- Right half of the last rigid link of a robot fish's tail. With its left half, which it meets on the middle plane, it grips two pivots and the tail fin.
- Datum: the joint's upright axis; heights from the fish's base plane.
- Upper pivot: 8 mm, up to height 149. Lower pivot: 8 mm, from 68, inside the tongue, down to 38, with a 10 mm head over its last 4 mm. Cross pins of 3 × 20 mm, centred on the middle plane, at 142 and 46.
- The link ahead ends in a tongue between heights 57 and 133, of 20 mm radius about the axis. Swing ±35°.
- Tail fin: 3 mm rubber, front edge 34 mm aft, holes of 3.4 mm at (48, 115), (50, 88) and (48, 61).
- Left half: M3 inserts behind the fin's three holes. Two M3 screws come from it at (14, 142) and (14, 46), and reach 5 mm into this half.
- Outer skin: half width 19.5 mm at the axis, 9 mm at 52 mm aft.
- Peak joint torque 0.95 N m. Chlorinated water. Two a year.

Nothing in this link has to stay dry, so it is solid polyethylene, milled from both sides. That needs no seal and adds a little buoyancy at the tail.

The fork's lugs leave 1.1 mm above and below the tongue, and their flanks slope at 38° to clear the 35° swing. Half bores of 8 mm hold the pivots, and a pocket takes the lower pivot's head.

The upper cross pin carries the torque. Each half holds 6 mm of it beyond the pivot: 950 / 14 = 68 N on 3 × 6 mm, or 3.8 MPa, which polyethylene bears.

The fin's seat is 1.6 mm deep, but only 1.3 mm on pads of 12 mm diameter round the three screws. The left half's designer is asked for the same seat and pads. Two pads leave 2.6 mm for 3 mm of rubber, so the sheet is squeezed by 0.4 mm there; elsewhere it has 3.2 mm and lies free. Seats 1.3 mm deep all over would squeeze the whole sheet, and the screws can't do that: rubber of 80 Shore A (about 9 MPa) needs 9 × 0.4 / 3 = 1.2 MPa, which on some 2800 mm² is 3.4 kN, or 1.1 kN a screw. That would put 18 MPa of shear round a 4 × 5 mm insert, and polyethylene bears about 15. On a pad's 104 mm², 1.2 MPa is 125 N, and the rubber round a pad, which hinders its bulging, can double that to 250 N a screw, or 4 MPa round its insert. Three screws enter from this side through the fin, with their heads sunk in the flank. Two holes near the pivots take threaded inserts for screws from the other half, which close the lugs.

The part in CadQuery (millimetres):

```python
"""Segment 3 right half. x = 0 is the fish's first tail axis: this joint's axis stands at x = -188, aft is -x, and this half lies at y < 0."""

import math
import cadquery as cq

HULL = [(-270, 4, 42, 130, 2.6), (-240, 9, 36, 139, 2.6), (-215, 14.5, 31, 149, 2.5), (-188, 19.5, 27, 158, 2.4), (-140, 23.5, 21, 167, 2.35),
        (-94, 27, 14, 175, 2.3), (-40, 30.5, 6, 184, 2.3), (10, 33, 1, 188, 2.3), (60, 33, 0, 185, 2.3), (120, 31.5, 3, 174, 2.3),
        (180, 27, 13, 154, 2.2), (240, 21, 31, 126, 2.15), (288, 13, 49, 98, 2.15), (316, 8.5, 59, 81, 2.2)]
NOSE = 10  # length of the dome ahead of the last row
PITCH = 94
AXES = (0, -PITCH, -2 * PITCH)
RELIEF = 38  # flanks of tongue and lugs; the shoulders meet at 40 degrees
TONGUE_LOW, TONGUE_HIGH, TONGUE_R = 57, 133, 20
LUG_R, JOINT_GAP, LUG_GAP, ROOT_R = 14, 1, 1.1, 3
LUG_LOW, LUG_HIGH = TONGUE_LOW - LUG_GAP, TONGUE_HIGH + LUG_GAP
SEGMENT_3_END = [(-234, 144), (-243, 127), (-249, 114), (-259, 101), (-263, 88), (-259, 75), (-249, 62), (-241, 46), (-232, 30)]
SHEET = 3  # tail and dorsal fin, rubber of 80 Shore A
FIN_SQUEEZE = 0.4
TAIL_ROOT = -222  # the fin's front edge, inside segment 3
CREST_FACE = (SHEET - FIN_SQUEEZE) / 2
PIVOT_D = 8
PIN_LOW = 38
PIN_HEAD = 10
PIN_NECK_Z = 42
CROSS_PINS = {"shaft": 142, "pin": 46}
CROSS_D, CROSS_L = 3, 20  # the cross pins slide in, and lie between two blind holes; here they end at y = CROSS_L / 2
INSERT_D = 4
SHORT_INSERT_HOLE = 5.5
M3_CLEAR, HEAD_SEAT = 3.4, 6.2

TAIL_SCREWS = [(-236, 115), (-238, 88), (-236, 61)]  # from the right, through the fin
LUG_SCREWS, TAIL_SEAT = [(-202, 142), (-202, 46)], 6  # from the left


def section(x, half, z0, z1, n):
    """The right half of the hull's outline across x: a curve from belly to ridge, closed at y = 0."""
    mid, high = (z0 + z1) / 2, (z1 - z0) / 2
    turns = [math.pi * (k / 400 - 0.5) for k in range(401)]
    fine = [(abs(math.cos(t)) ** (2 / n), math.copysign(abs(math.sin(t)) ** (2 / n), t)) for t in turns]
    run = [0]
    for a, b in zip(fine, fine[1:]):
        run.append(run[-1] + math.dist(a, b))
    points = [cq.Vector(x, 0, z0)]
    i = 0
    for k in range(1, 12):
        s = run[-1] * k / 12
        while run[i + 1] <= s:
            i += 1
        t = (s - run[i]) / (run[i + 1] - run[i])
        u, v = (a + (b - a) * t for a, b in zip(fine[i], fine[i + 1]))
        points.append(cq.Vector(x, -half * u, mid + high * v))
    points.append(cq.Vector(x, 0, z1))
    way = half * run[-1] / 12
    right = cq.Edge.makeSpline(points, tangents=[cq.Vector(0, -way, 0), cq.Vector(0, way, 0)], parameters=list(range(13)), scale=False)
    return cq.Wire.assembleEdges([right, cq.Edge.makeLine(points[-1], points[0])])


def even(rows, count):
    """Rows at even steps, on curves that pass through the given ones and never overshoot them."""
    steps = [math.hypot(b[0] - a[0], max(abs(v - u) for u, v in zip(a[1:4], b[1:4]))) for a, b in zip(rows, rows[1:])]
    rates = [[(v - u) / h for u, v in zip(a, b)] for a, b, h in zip(rows, rows[1:], steps)]
    slopes = [rates[0], *([2 * p * q / (p + q) if p * q > 0 else 0 for p, q in zip(a, b)] for a, b in zip(rates, rates[1:])), rates[-1]]
    out = []
    for i in range(count):
        s, k = i * sum(steps) / (count - 1), 0
        while k < len(steps) - 1 and s > steps[k]:
            s, k = s - steps[k], k + 1
        t, h = s / steps[k], steps[k]
        out.append([(1 + 2 * t) * (1 - t) ** 2 * a + t * (1 - t) ** 2 * h * p + t * t * (3 - 2 * t) * b + t * t * (t - 1) * h * q for a, b, p, q in zip(rows[k], rows[k + 1], slopes[k], slopes[k + 1])])
    return out


def hull_rows():
    x, half, z0, z1, n = HULL[-1]
    mid, high = (z0 + z1) / 2, (z1 - z0) / 2
    dome = [(x + NOSE * along, half * f, mid - high * f, mid + high * f, n) for along, f in ((0.6, 0.75), (0.9, 0.48), (1, 0.25))]
    return even(HULL, 30) + dome


hull = cq.Workplane(obj=cq.Solid.makeLoft([section(*row) for row in hull_rows()]))

# The outer body, with its fork in front
far, wide, back = 250, 45, TONGUE_R + JOINT_GAP
x = AXES[2]
relief = math.radians(RELIEF)
flank_x = x + LUG_R / math.cos(relief) - wide * math.tan(relief)
plan = (
    cq.Workplane("XY", origin=(0, 0, -10))
    .moveTo(-2 * far, -wide)
    .lineTo(flank_x, -wide)
    .lineTo(x + LUG_R * math.cos(relief), -LUG_R * math.sin(relief))
    .threePointArc((x + LUG_R, 0), (x + LUG_R * math.cos(relief), LUG_R * math.sin(relief)))
    .lineTo(flank_x, wide)
    .lineTo(-2 * far, wide)
    .close()
    .extrude(far)
)
fork = (
    cq.Workplane("XY")
    .box(back + 20, 2 * wide, LUG_HIGH - LUG_LOW)
    .edges("|Y and <X")
    .fillet(ROOT_R)
    .translate((x + (20 - back) / 2, 0, (LUG_LOW + LUG_HIGH) / 2))
)
end = (
    cq.Workplane("XZ")
    .spline(SEGMENT_3_END)
    .lineTo(-far - 30, SEGMENT_3_END[-1][1])
    .lineTo(-far - 30, SEGMENT_3_END[0][1])
    .close()
    .extrude(wide, both=True)
)
outside = hull.intersect(plan).cut(fork).cut(end)

FIN_SEAT_DEEP, FIN_PAD_D = 1.6, 12  # the fin lies free in its seat; only the pads round its screws, which rise to CREST_FACE, squeeze it
seat = (
    cq.Workplane("XZ")
    .moveTo(-280, 15)
    .lineTo(TAIL_ROOT + 0.3, 15)
    .lineTo(TAIL_ROOT + 0.3, 160)
    .lineTo(-280, 160)
    .close()
    .extrude(FIN_SEAT_DEEP, both=True)
)
pads = (
    cq.Workplane("XZ", origin=(0, -CREST_FACE, 0))
    .pushPoints(TAIL_SCREWS)
    .circle(FIN_PAD_D / 2)
    .extrude(1)  # rooted in the seat's floor
)
pivot = cq.Workplane("XY").center(x, 0).circle(PIVOT_D / 2).extrude(200)
head_pocket = (  # for the lower pivot's head
    cq.Workplane("XZ")
    .center(x, (PIN_LOW + PIN_NECK_Z) / 2)
    .rect(PIN_HEAD + 3, PIN_NECK_Z - PIN_LOW + 0.6)
    .extrude(PIN_HEAD / 2 + 0.3, both=True)
    .edges("|Y")
    .fillet(1.6)
)
half = outside.cut(seat).union(pads).cut(pivot).cut(head_pocket)

result = (
    half.copyWorkplane(cq.Workplane("XZ"))
    .pushPoints([(x, z) for z in CROSS_PINS.values()])
    .circle(CROSS_D / 2)
    .cutBlind(CROSS_L / 2 + 0.3)
    .pushPoints(TAIL_SCREWS)
    .circle(M3_CLEAR / 2)
    .cutBlind(20)
    .pushPoints(LUG_SCREWS)
    .circle(INSERT_D / 2)
    .cutBlind(SHORT_INSERT_HOLE)
    .copyWorkplane(cq.Workplane("XZ", origin=(0, -TAIL_SEAT, 0)))
    .pushPoints(TAIL_SCREWS)
    .circle(HEAD_SEAT / 2)
    .cutBlind(20)
)
```
